The spray tank of our drone is a 3 mm HDPE shell with a flat spot and an 89 mm hole for filling from cans. It needs a threaded neck there, 300 a year. Heights are in mm above the tank's skin.

- Cap: M96 x 3 inside thread, skirt down to 13.2 when closed; the thread runs from there up to 26.7. Its gasket, 95.8 outside, 84 inside and 2 thick, bears on a face at 32.7 and should be squeezed by 0.3.
- Strainer: a basket 80 across, hung by a rim 86 across and 1 thick. It lifts out by hand and must not hold the gasket off the neck.
- A clamp band for the cap's strap, 98.2 inside and 11 high, sits right on the tank.

The joint to the tank must stay tight for the aircraft's life against pesticides, knocks and sloshing. There is no pressure beyond that of the liquid.

A joint that stays tight on polyethylene is a weld, and HDPE welds only to its own kind. So the neck is HDPE and is spin-welded on. At 300 a year I turn it from thick pipe; a mould with a thread would not pay.

From the tank upward:
- A pilot, 88.7 mm across and 3 deep, centres it in the hole while it spins.
- A flange, 98 across and 11 high, gives the weld its face and the clamp band its seat. The weld presses out a bead round its foot, where the band would leave it only 0.1 mm of room. So the lowest 3 mm of the flange are turned down to 95 across, and the bead stays in this step, clear of the band. Even if the weld sinks by 0.5 mm and all its melt runs outward, 1.5 mm² of bead meets 3.75 mm² of room. The weld is still 3 mm wide, as much as the tank's wall is thick, and the band grips the 8 mm above the step.
- A 5 mm relief, 91.5 across, lets the threading tool run out.
- The M96 x 3 thread starts at 16 mm. The closed cap holds it by about three and a half turns.
- The mouth is at 31 mm, which squeezes the gasket from 2 to 1.7.

The bore is 82 mm, so the 80 mm basket passes. Its rim lies in a recess 1 mm deep, flush with the mouth. The gasket therefore also bears on a 2.5 mm ring of the neck itself, and the strainer can be left out without a leak.

CAD program (FreeCAD, mm):

```python
"""Filler neck."""

import FreeCAD as App
import Part
from FreeCAD import Vector

TANK_WALL = 3
FILLER_THREAD, FILLER_BORE, FILLER_HOLE, FILLER_SEAT, FILLER_H = (96, 3), 82, 89, (98, 11), 31
STRAINER_RIM, FILLER_RIM = 1, 86  # the strainer's rim lies sunk, so that the gasket seals on the neck
BEAD_STEP = (95, 3)  # across and high, at the flange's foot: keeps the weld's bead clear of the clamp band


def spun(profile):
    """Revolves corners (radius, z) about z."""
    points = [Vector(r, 0, z) for r, z in profile]
    face = Part.Face(Part.makePolygon(points + points[:1]))
    return face.revolve(Vector(0, 0, 0), Vector(0, 0, 1), 360)


def neck_profile(thread, hole, flange, height, relief, step):
    """Outside of a spin-welded neck, from its mouth down to the pilot in the tank's wall."""
    r, root = thread[0] / 2, thread[0] / 2 - 0.75 * thread[1]
    return [
        (root, height),
        (r, height - (r - root)),
        (r, flange[1] + relief),
        (root, flange[1] + relief),
        (root, flange[1]),
        (flange[0] / 2, flange[1]),
        (flange[0] / 2, step[1]),
        (step[0] / 2, step[1]),
        (step[0] / 2, 0),
        (hole / 2 - 0.15, 0),
        (hole / 2 - 0.15, -TANK_WALL),
    ]


FILLER_PROFILE = neck_profile(FILLER_THREAD, FILLER_HOLE, FILLER_SEAT, FILLER_H, 5, BEAD_STEP)
FILLER_MOUTH = [
    (FILLER_BORE / 2, FILLER_H - STRAINER_RIM),
    (FILLER_RIM / 2 + 0.2, FILLER_H - STRAINER_RIM),
    (FILLER_RIM / 2 + 0.2, FILLER_H),
]

neck = spun([*FILLER_MOUTH, *FILLER_PROFILE, (FILLER_BORE / 2, -TANK_WALL)])

result = neck
Part.show(result)
```
